- **Function:** joins the foot of a drone's landing leg to the skid below it.
- **Skid:** 30 mm aluminium tube, 3 mm wall, running straight through. It is never taken out.
- **Leg:** 40 mm aluminium tube, 2.3 mm wall, square to the skid. Its end stands 18 mm above the skid's axis, which is the datum.
- **Removal:** the leg must come free with a hex key.
- **Room:** nothing within 150 mm along the skid on either side, or within 300 mm up the leg.
- **Landing:** 2.7 kN straight up at each leg, which leans 24.5° sideways; so about 2.5 kN along the leg and 1.1 kN across it. It comes in at a 58 mm rubber foot round the skid, centred 240 mm beyond the leg, so it also tilts the tee along the skid with 2.5 × 0.24 = 0.6 kN m. The leg takes about 0.5 kN m of this, and the skid's run to the next leg the rest.
- **Surroundings:** close to the ground, with grit and dust.
- **Number:** 240 a year.

Here the branch is thicker than the tube that it stands on. A 46 mm socket would overhang a 36 mm barrel, so the barrel's flanks widen upward at a slope until they carry the socket's full width.

The skid passes through a closed 30.3 mm bore, 47 mm long, and is bonded, with one rivet at its side against turning or sliding. The leg sits 88 mm deep in a 40.2 mm socket. It stands on a floor, so the 2.5 kN goes straight into the skid. The pinch has to keep the leg from pulling out, and to stay shut as the leg tilts.

For that the socket is so deep, with its mouth 106 mm above the skid's axis. The 0.5 kN m presses the leg against the mouth, on the side toward the foot; in a socket of half the depth it would do so with 1.5 × 0.5 / 0.044 = 17 kN. At two of the four legs the ear points that way, and the slit would be forced apart with about 17 / π = 5 kN, nearly all of it at the upper screw; a stainless M4 yields at 4 kN. At 88 mm the leg presses with 1.5 × 0.5 / 0.088 = 8.5 kN, and the slit bears 8.5 / π = 2.7 kN, centred 88 / 6 = 15 mm below the mouth. The screws lie 8 and 20 mm below it and share this, with about 1.5 kN on the lower one.

Two M4 screws close a 1.5 mm slit. Their ear points along the skid, where there is room.

All cuts reach in from the barrel's ends, the socket or the two sides, from which a 9 mm ball cutter runs along the roots of the tall ear; so it mills from 6061-T6 bar without special tooling. Anodising protects it against the grit.

The part in build123d (millimetres):

```python
"""Skid tee."""

from math import acos, cos, degrees, radians, sin, sqrt, tan
from build123d import *

X, Y, Z = Vector(1, 0, 0), Vector(0, 1, 0), Vector(0, 0, 1)
ABOVE = (Align.CENTER, Align.CENTER, Align.MIN)
BELOW = (Align.CENTER, Align.CENTER, Align.MAX)
BOTH = (1, -1)
CLEAR = {3: 3.4, 4: 4.5, 5: 5.5, 6: 6.6, 8: 9}
tube_fit, closed_fit = 0.2, 0.3  # a slit socket and a closed one, over drawn tube that is true to 0.1
lead_in = 0.6
land = 0.5  # a flat that stands proud of a barrel
blend, small_blend = 6.5, 4.5  # inside corners
slit = 1.5
small_saw = 50
ear_w = 16
spot_d, spot_depth = 10.5, 0.5
rivet_hole = 4.9
arm_d = 50
leg_lean = 24.5
upper_d = 35
upper_start = 38
lower_d = 40
lower_start = 327
sleeve_at = 310
rung_d = 30
skid_d = 30
frame_d = 20
leg_clamp_angle = degrees(acos(sin(radians(leg_lean)) / sqrt(2)))
tee_wall, tee_ear, tee_screw, tee_slit, tee_saw_in = 3, 11.5, 6.5, 19.5, 8
tees = {
    "leg clamp": dict(main=arm_d, ends=(-46, 45), block=-12, branch=upper_d, angle=leg_clamp_angle, shoulder=41, floor=upper_start, mouth=85, ear=0, pinch=(8, 20), cross=BOTH),
    "leg sleeve": dict(main=upper_d, ends=(sleeve_at - lower_start, 37), block=0, branch=frame_d, angle=90 - leg_lean, shoulder=35, floor=27, mouth=74, ear=0, pinch=(8, 20), cross=(-1,), tie=43),
    "frame tee": dict(main=frame_d, ends=(-15, 15), block=-15, branch=frame_d, angle=90, shoulder=13.5, floor=13, mouth=42, ear=90, pinch=(8,), cross=()),
    "rung tee": dict(main=lower_d, ends=(-22, 22), block=-22, branch=rung_d, angle=90, shoulder=23.5, floor=23, mouth=60, ear=270, pinch=(9,), cross=(-1,), barrel_ear=True),
    "skid tee": dict(main=skid_d, ends=(-23.5, 23.5), block=-23.5, branch=lower_d, angle=90, shoulder=18.5, floor=18, mouth=106, ear=0, pinch=(8, 20), cross=(-1,)),  # deep, as a landing tilts it along the skid
}


def seat(at, out=Z):
    """A place on a face, with its z pointing out of the material."""
    return Location(Plane(origin=at, z_dir=out))


def polar(r, angle):
    return r * cos(radians(angle)), r * sin(radians(angle))


def bore(places, d, depth, lead=0):
    with Locations(*places):
        Cylinder(d / 2, depth, align=BELOW, mode=Mode.SUBTRACT)
        if lead:
            Cone(d / 2 - lead, d / 2 + lead, 2 * lead, align=BELOW, mode=Mode.SUBTRACT)


def spot_faced(places, d, depth):
    """Holes through a round wall, each with a flat for the head."""
    with Locations(*places):
        Cylinder(spot_d / 2, 6, align=ABOVE, mode=Mode.SUBTRACT)
    bore(places, d, depth)


def saw_cut(plane, start, end, saw_d):
    """The slit that a saw leaves as its centre runs from start to end in the plane."""
    a, b = Vector(start), Vector(end)
    with BuildSketch(plane) as cut:
        SlotCenterPoint((a + b) / 2, b, saw_d)
    extrude(cut.sketch, amount=slit / 2, both=True, mode=Mode.SUBTRACT)


def outline(corners, plane=Plane.XY):
    """A polygon of corners (x, y) or (x, y, radius)."""
    if sum(a[0] * b[1] - a[1] * b[0] for a, b in zip(corners, [*corners[1:], corners[0]])) < 0:
        corners = corners[::-1]
    points, arcs = [Vector(c[0], c[1]) for c in corners], []
    for k, (p, corner) in enumerate(zip(points, corners)):
        back, on = (points[k - 1] - p).normalized(), (points[(k + 1) % len(points)] - p).normalized()
        if len(corner) == 2:
            arcs.append([p])
        else:
            half, r = acos(back.dot(on)) / 2, corner[2]
            arcs.append([p + back * r / tan(half), p + (back + on).normalized() * (r / sin(half) - r), p + on * r / tan(half)])
            if k and corner[2:] == corners[k - 1][2:] and (arcs[-1][0] - arcs[-2][-1]).length < 1e-6:
                arcs[-2:] = [[arcs[-2][0], arcs[-1][0], arcs[-1][-1]]]
    edges = []
    for arc, after in zip(arcs, arcs[1:] + arcs[:1]):
        if len(arc) == 3:
            edges.append(Edge.make_three_point_arc(*arc))
        if (after[0] - arc[-1]).length > 1e-6:
            edges.append(Edge.make_line(arc[-1], after[0]))
    with BuildSketch(plane) as sketch:
        add(Face(Wire(edges)))
    return sketch.sketch


def lobe(centre, r, *normals):
    """Corners that wrap an outline round a circle, between straight flanks that face the given ways."""
    corners = [(*polar(r / cos(radians(b - a) / 2), (a + b) / 2), r) for a, b in zip(normals, normals[1:])]
    return [(centre[0] + x, centre[1] + y, *radius) for x, y, *radius in (polar(r, normals[0]), *corners, polar(r, normals[-1]))]


def mirrored(half):
    """Corners on the +x side, followed by their images."""
    return half + [(-c[0], *c[1:]) for c in reversed(half)]


def barrel(plane, r, tabs=(), corner=blend):
    """A circle with tabs (width, reach, direction), blended into it."""
    with BuildSketch(plane) as sketch:
        with Locations(Rot(0, 0, 75)):
            Circle(r)
        for width, reach, angle in tabs:
            Rectangle(reach, width, rotation=angle, align=(Align.MIN, Align.CENTER))
        roots = [Vector(sqrt(r * r - w * w / 4), s * w / 2).rotate(Axis.Z, a) for w, _, a in tabs for s in BOTH]
        if roots:
            fillet([v for v in sketch.vertices() if any((Vector(v) - p).length < 1e-3 for p in roots)], corner)
    return sketch.sketch


def across(x):
    return Plane.YZ.offset(x)


def pinch_holes(places, m):
    """Clear as far as the slit, tapped beyond it."""
    bore(places, m, ear_w)
    bore(places, CLEAR[m], ear_w / 2)


def socket_frame(sizes):
    """z runs out of a tee's socket, x toward its ear."""
    return Rot(0, 90 - sizes["angle"], 0) * Rot(0, 0, sizes["ear"])


def tee_pinch(sizes):
    reach = sizes["branch"] / 2 + tee_wall + tee_screw
    places = [socket_frame(sizes) * seat((reach, -ear_w / 2, sizes["mouth"] - back), -Y) for back in sizes["pinch"]]
    if sizes.get("barrel_ear"):
        places.append(seat((0, sizes["main"] / 2 + tee_wall + tee_screw + 2, ear_w / 2)))
    return places


def tee_cross(sizes):
    return [seat((0, s * (sizes["main"] / 2 + tee_wall - spot_depth), 0), Y * s) for s in sizes["cross"]]


def tee_tie(sizes):
    """Where the head and the nut of a bolt through the socket lie."""
    return [socket_frame(sizes) * seat((0, s * (sizes["branch"] / 2 + tee_wall - spot_depth), sizes["tie"]), Y * s) for s in (-1, 1)]


def tee_bore(sizes):
    return sizes["main"] + (tube_fit if sizes.get("barrel_ear") else closed_fit)


def tee_slits(sizes):
    """Each slit's plane, and the way of the saw's centre in it."""
    reach, frame = sizes["branch"] / 2 + tee_wall + tee_slit, socket_frame(sizes)
    cuts = [(Plane(frame * Location(Plane.XZ)), (reach, sizes["mouth"] + small_saw), (reach, sizes["mouth"] - max(sizes["pinch"][-1] - 4, tee_saw_in)))]
    if sizes.get("barrel_ear"):
        cuts.append((Plane.XY, *[(x + s * small_saw, sizes["main"] / 2 + tee_wall + tee_slit + 1) for x, s in zip(sizes["ends"], (-1, 1))]))
    return cuts


sizes = tees["skid tee"]

(start, end), r, socket_r = sizes["ends"], sizes["main"] / 2 + tee_wall, sizes["branch"] / 2 + tee_wall
frame, w, high = socket_frame(sizes), socket_r + land, sizes["mouth"]
shoulder = Plane(frame).offset(sizes["shoulder"])
if sizes.get("barrel_ear"):
    reach = r + tee_ear + 2
    section = outline([(r, -r, 10), (r, -ear_w / 2, small_blend), (reach, -ear_w / 2), (reach, ear_w / 2), (r, ear_w / 2, small_blend), (r, high), (-r, high), (-r, -r, 16)], across(start))
elif w > r:
    flank = (w * cos(radians(20)) - r) / sin(radians(20)) if w > r + 1 else None
    section = outline([*lobe((0, 0), r, 200, 270, 340), (w, flank), (w, high), (-w, high), (-w, flank)] if flank else mirrored([(w, -w, w), (w, high)]), across(start))
else:
    section = barrel(across(sizes["block"]), r, [(2 * w, high, 90)])
with BuildPart() as part:
    extrude(section, amount=end - sizes["block"])
    split(bisect_by=shoulder, keep=Keep.BOTTOM)
    if sizes["block"] > start:
        extrude(barrel(across(start), r), amount=sizes["block"] - start)
    extrude(barrel(shoulder, socket_r, [(ear_w, socket_r + tee_ear, 0)], small_blend), amount=sizes["mouth"] - sizes["shoulder"])
    if sizes["ear"]:
        wall, under, tip = max(w, r), sizes["shoulder"], socket_r + tee_ear
        gusset = [(wall - 1, under - 6), (wall, under - 6), (wall, under, small_blend), (tip, under), (tip, under + 1), (wall - 1, under + 1)]
        extrude(outline(gusset, Plane(frame * Location(Plane.XZ))), amount=ear_w / 2, both=True)
    bore([seat((end, 0, 0), X), seat((start, 0, 0), -X)], tee_bore(sizes), end - start, lead_in)
    bore([frame * Pos(0, 0, sizes["mouth"])], sizes["branch"] + tube_fit, sizes["mouth"] - sizes["floor"], lead_in)
    if "tie" in sizes:
        spot_faced(tee_cross(sizes) + tee_tie(sizes), CLEAR[5], tee_wall + 1)
    elif sizes["cross"]:
        spot_faced(tee_cross(sizes), rivet_hole, tee_wall + 1)
    pinch_holes(tee_pinch(sizes), 4)
    for cut in tee_slits(sizes):
        saw_cut(*cut, small_saw)

result = part.part
```
